- Job: turns with a robot's column and pushes a sliding stop along a track in the fixed base, until a damper ends the turn.
- Datum: the column's axis and the underside of the reducer flange that carries the part.
- Fixing: two M16 holes through the 30 mm flange, on a 408 mm circle at ±11.25°, with 30 mm of thread above.
- Sliding stop: its horn spans ±9° and radii 191.5 to 234.5 mm, with its top 18 mm below the datum. Its shoulders beside the horn lie 41 mm below and must be kept from lifting.
- Travel: the stop slides 37° each way from a middle opposite the part's zero position. The column must be held at ±188°.
- Zeroing pin: radial, 10 mm below the datum, its tip at radius 229.3 mm with 6 mm of travel.
- Room: radii 185 to 247 mm.
- Load: 120 kN along the track, once per crash.
- Oil-free, indoors; 400 a year.

The travel fixes the width. The stop ends 217° from the finger's zero position and the column at 188°, which leaves 29° between the two middles. The horn takes 9° of that, so the finger spans ±20°.

It is a ring sector from radius 187 to 227 mm, clear of the reducer's case. At 40 mm thick it ends 1 mm above the stop's shoulders and holds them down. It overlaps the horn by 22 mm in height and 35.5 mm across: 120,000 / (22 × 35.5) = 154 MPa, well under the yield of S355. Its ends are radial, so they meet the horn flat.

Flame cutting from plate suits this thick, plain outline. Rolled 40 mm plate may be more than 1 mm over its size, which would use up the gap above the stop's shoulders, so the underside of a thicker piece is milled down to 40 mm. The two screw holes are counterbored 20 mm deep from below, which sinks the 16 mm heads clear of the stop. A conical notch in the outer face, 8 mm wide at its mouth, takes the zeroing pin.

The model, in FreeCAD:

```python
"""Stop finger; z = 0 is its underside, 40 mm below the reducer flange's, and x runs out through its middle."""

import math
import FreeCAD as App
import Part
from FreeCAD import Vector

CLEARANCE = {3: 3.4, 4: 4.5, 5: 5.5, 6: 6.6, 8: 9, 10: 11, 12: 13.5, 16: 17.5, 20: 22, 24: 25}
NOTCH_D = 8
REDUCER_1 = {"pcd": 408, "count": 16, "screw": 16}  # hollow, size 320C, the largest that the base takes
FINGER_R = (187, 227)
FINGER_T = 40
FINGER_HALF = 20
FINGER_SINK = (26, 20)
X, Z = Vector(1, 0, 0), Vector(0, 0, 1)


def polar(r, angle, z=0):
    return Vector(r * math.cos(math.radians(angle)), r * math.sin(math.radians(angle)), z)


def sector(radii, a, b):
    """A piece of a ring, between two angles."""
    inner, outer = radii
    middle = (a + b) / 2
    return Part.Face(Part.Wire([
        Part.Arc(polar(outer, a), polar(outer, middle), polar(outer, b)).toShape(),
        Part.LineSegment(polar(outer, b), polar(inner, b)).toShape(),
        Part.Arc(polar(inner, b), polar(inner, middle), polar(inner, a)).toShape(),
        Part.LineSegment(polar(inner, a), polar(outer, a)).toShape(),
    ]))


def drilled(d, depth, spots, along):
    return [Part.makeCylinder(d / 2, depth, p, along) for p in spots]


def zero_notch(at, along, d=3, depth=4):
    sink_depth = (NOTCH_D - d) / 2
    sink = Part.makeCone(NOTCH_D / 2, d / 2, sink_depth, at, along)
    return sink.fuse(Part.makeCylinder(d / 2, depth - sink_depth, at + along * sink_depth, along))


GAUGE_Z = FINGER_T - 10
FINGER_ANGLES = [s * 180 / REDUCER_1["count"] for s in (1, -1)]


def finger_outline():
    return sector(FINGER_R, -FINGER_HALF, FINGER_HALF)


def finger_holes():
    spots = [polar(REDUCER_1["pcd"] / 2, angle, FINGER_T) for angle in FINGER_ANGLES]
    return drilled(CLEARANCE[REDUCER_1["screw"]], FINGER_T + 2, spots, -Z) + [zero_notch(Vector(FINGER_R[1], 0, GAUGE_Z), -X)]


def finger_counterbores():
    return drilled(*FINGER_SINK, [polar(REDUCER_1["pcd"] / 2, angle) for angle in FINGER_ANGLES], Z)


part = finger_outline().extrude(Z * FINGER_T)
for tool in finger_holes() + finger_counterbores():
    part = part.cut(tool)

result = part.removeSplitter()
Part.show(result)
```
